- Holds two antennas at a quadcopter's tail and must flex, not snap, in a crash.
- Datum: midway between two M2 screw holes, 9.25 mm either side, on a flat deck 3 mm thick. The screws are 10 mm long, with 3.8 mm heads and nuts 2.2 mm high under the deck.
- Video antenna: SMA bulkhead socket, 1/4-36 thread, 8 mm hexagon that must not turn. It points aft and about 30° up.
- Receiver antenna: a T with a 5 mm bar lying across the aircraft and a hub up to 6.5 mm. Its lead, with a U.FL plug, runs forward.
- A roof plate lies 35 mm above the deck. Standoffs 5.5 mm across flats stand 10 mm ahead of the datum, 15.25 mm either side.
- Rain and sun.
- 1,000 a year. Our printers run rigid plastics only; moulding is available.

A part that has to flex wants an elastomer, and TPU also stretches over the antenna bar. Rigid-only printers rule out printing, so it is injection moulded and parted at its seating face, with 1° of draft, and 0.5° on the mast.

The mast stands 29.9 mm high, lower than the roof plate. Its rear wall, 2.5 mm thick, leans so that the socket points 30° up. The channel in front is 8.4 mm wide and stops the 8 mm hexagon from turning. Channel, socket hole and the 3.4 mm lead hole all run level, so one slide forms them.

Two loops behind the mast hold the T. Their bores taper from 4.8 to 4.6 mm and stretch over the 5 mm bar; a side pin forms each. The mast's foot ends just ahead of the 6.5 mm hub.

The screw bosses are 6.4 mm high with 2 mm counterbores. That leaves 4.4 mm under each head, so a 10 mm screw reaches right through its nut.

The model, in build123d:

```python
"""Antenna holder. A leaning mast for the video antenna's socket, and two loops behind it for the receiver's T antenna."""

from math import acos, atan2, cos, hypot, radians, sin, tan
from build123d import *

CAP_H = 2
HOLDER_X = 9.25
DRAFT, MAST_DRAFT = 1, 0.5  # moulded, since the shop's printers take no TPU
BOSS_D, BOSS_H, BOSS_BORE_D, BOSS_HOLE_D = 7, 6.4, 4.4, 2.4
LOOP_IN, LOOP_OUT, LOOP_FROM, LOOP_L, LOOP_H, LOOP_CHAMFER = 11.5, 16.7, 7.5, 10, 9.2, 2.4
LOOP_BORE_D = 4.8  # stretches over the 5 mm bar of the receiver's T antenna
BRIDGE_GAP = 7.5
BRIDGE_L, BRIDGE_FLAT, BRIDGE_TOE = 8.4, 5.5, 4.6  # bridge and mast end ahead of the T's hub, which may be 6.5 across
COAX_D = 3.4  # passes the T's stem and its U.FL plug
MAST_W, MAST_FOOT, MAST_L, MAST_DEPTH, MAST_LEAN, MAST_CHAMFER = 11.5, 7.3, 27, 13, 30, 2.4
MAST_HEAD, MAST_ROOF, MAST_WALL = 13, 5.5, 2.5
CHANNEL_FLOOR, CHANNEL_H, CHANNEL_R = 7.6, 19.4, 2.5
SMA_AT, SMA_D, CHANNEL_W = 20, 6.6, 8.4  # SMA bulkhead socket: 1/4-36 thread, 8 mm hexagon
LOOP_MOUTH = Plane((LOOP_OUT, LOOP_FROM + LOOP_L / 2, LOOP_H / 2), x_dir=(0, 1, 0), z_dir=(-1, 0, 0))
MAST_COS, MAST_SIN = cos(radians(MAST_LEAN)), sin(radians(MAST_LEAN))


def on_mast(height, depth=0):
    """A point (y, z) of the antenna holder, up the mast's leaning front and square to it aft."""
    return MAST_FOOT - height * MAST_SIN + depth * MAST_COS, height * MAST_COS + depth * MAST_SIN


MAST_NAPE = on_mast(MAST_L - MAST_HEAD, MAST_DEPTH)
MAST_FRONT = [on_mast(0), on_mast(MAST_L - MAST_CHAMFER), on_mast(MAST_L - MAST_CHAMFER, MAST_DEPTH - MAST_ROOF), on_mast(MAST_L, MAST_DEPTH - MAST_ROOF)]
MAST_SIDE = [(BRIDGE_L, 0), MAST_NAPE, on_mast(MAST_L, MAST_DEPTH), *reversed(MAST_FRONT)]


def boss_tangent(x, y, side):
    """Where a line from (x, y) touches the antenna holder's right boss: side 1 inboard, -1 outboard."""
    angle = atan2(y, x - HOLDER_X) + side * acos(BOSS_D / 2 / hypot(x - HOLDER_X, y))
    return HOLDER_X + BOSS_D / 2 * cos(angle), BOSS_D / 2 * sin(angle)


def holder_mast():
    """Part of the antenna holder: a channel, open to the front, whose sides keep the video antenna's socket from turning."""
    crest_z = on_mast(MAST_L, MAST_DEPTH)[1]
    seat_z = on_mast(SMA_AT, MAST_DEPTH - MAST_WALL / 2)[1]
    aft = Axis((0, 0, 0), (0, MAST_COS, MAST_SIN))
    with BuildPart() as mast:
        with BuildSketch(Plane.YZ):
            Polygon(*MAST_SIDE, align=None)
        extrude(amount=MAST_W / 2, both=True)
        with BuildSketch(Plane.XZ):
            Trapezoid(MAST_W, crest_z, 90 - MAST_DRAFT, align=(Align.CENTER, Align.MIN))
        extrude(amount=MAST_L, both=True, mode=Mode.INTERSECT)
        walls = [mast.faces().sort_by(axis)[-1] for axis in (aft, Axis.Y)]
        with BuildSketch(Plane((0, *on_mast(MAST_L)), x_dir=(1, 0, 0), z_dir=aft.direction)):
            with GridLocations(MAST_W, 0, 2, 1):
                RegularPolygon(MAST_CHAMFER, 4)
        extrude(amount=MAST_DEPTH, mode=Mode.SUBTRACT)

        # Channel, down to an even wall under the socket's nut and along the back
        with BuildPart(mode=Mode.SUBTRACT):
            with BuildSketch(Plane((0, on_mast(MAST_L)[0], CHANNEL_FLOOR + CHANNEL_H / 2), x_dir=(1, 0, 0), z_dir=(0, 1, 0))):
                RectangleRounded(CHANNEL_W, CHANNEL_H, CHANNEL_R)
            extrude(amount=MAST_L, taper=MAST_DRAFT)
            for wall in walls:
                split(bisect_by=Plane(wall).offset(-MAST_WALL), keep=Keep.BOTTOM)

        # Holes for the socket and for the T antenna's lead, which also keeps the T from turning and sliding
        with BuildSketch(Plane.XZ):
            with Locations((0, seat_z)):
                Circle(SMA_D / 2)
            with Locations((0, LOOP_H / 2)):
                Circle(COAX_D / 2)
        extrude(amount=-MAST_L, mode=Mode.SUBTRACT)
    return mast.part


loop_to = LOOP_FROM + LOOP_L
inboard, outboard = boss_tangent(BRIDGE_GAP / 2, MAST_FOOT, 1), boss_tangent(LOOP_OUT, LOOP_FROM, -1)
with BuildPart() as holder:
    # Right boss, with the bridge that runs in to the mast and the web that runs out to the loop
    with BuildSketch():
        with BuildLine():
            Polyline(outboard, (LOOP_OUT, LOOP_FROM), (LOOP_OUT, loop_to), (LOOP_IN, loop_to), (LOOP_IN, BRIDGE_L), (BRIDGE_GAP / 2, BRIDGE_L), (BRIDGE_GAP / 2, MAST_FOOT), inboard)
            ThreePointArc(inboard, (HOLDER_X, -BOSS_D / 2), outboard)
        make_face()
    extrude(amount=LOOP_H, taper=DRAFT)
    with BuildSketch(Plane.YZ):
        Polygon((-BOSS_D, 0), (loop_to - LOOP_CHAMFER, 0), (loop_to, LOOP_CHAMFER), (loop_to, LOOP_H - LOOP_CHAMFER), (loop_to - LOOP_CHAMFER, LOOP_H), (LOOP_FROM + LOOP_H - BOSS_H, LOOP_H), (LOOP_FROM, BOSS_H), (-BOSS_D, BOSS_H), align=None)
    extrude(amount=LOOP_OUT, mode=Mode.INTERSECT)

    # The bridge falls away aft
    with BuildSketch(Plane.YZ):
        Polygon((BRIDGE_FLAT, BOSS_H), (BRIDGE_L, BRIDGE_TOE), (BRIDGE_L, LOOP_H), (BRIDGE_FLAT, LOOP_H), align=None)
    extrude(amount=LOOP_IN + LOOP_H * tan(radians(DRAFT)), mode=Mode.SUBTRACT)

    with BuildSketch(LOOP_MOUTH):
        Circle(LOOP_BORE_D / 2)
    extrude(amount=LOOP_OUT - LOOP_IN, taper=DRAFT, mode=Mode.SUBTRACT)
    with Locations((HOLDER_X, 0, BOSS_H)):
        CounterBoreHole(BOSS_HOLE_D / 2, BOSS_BORE_D / 2, CAP_H, BOSS_H)
    mirror(about=Plane.YZ)
    add(holder_mast())

result = holder.part
```
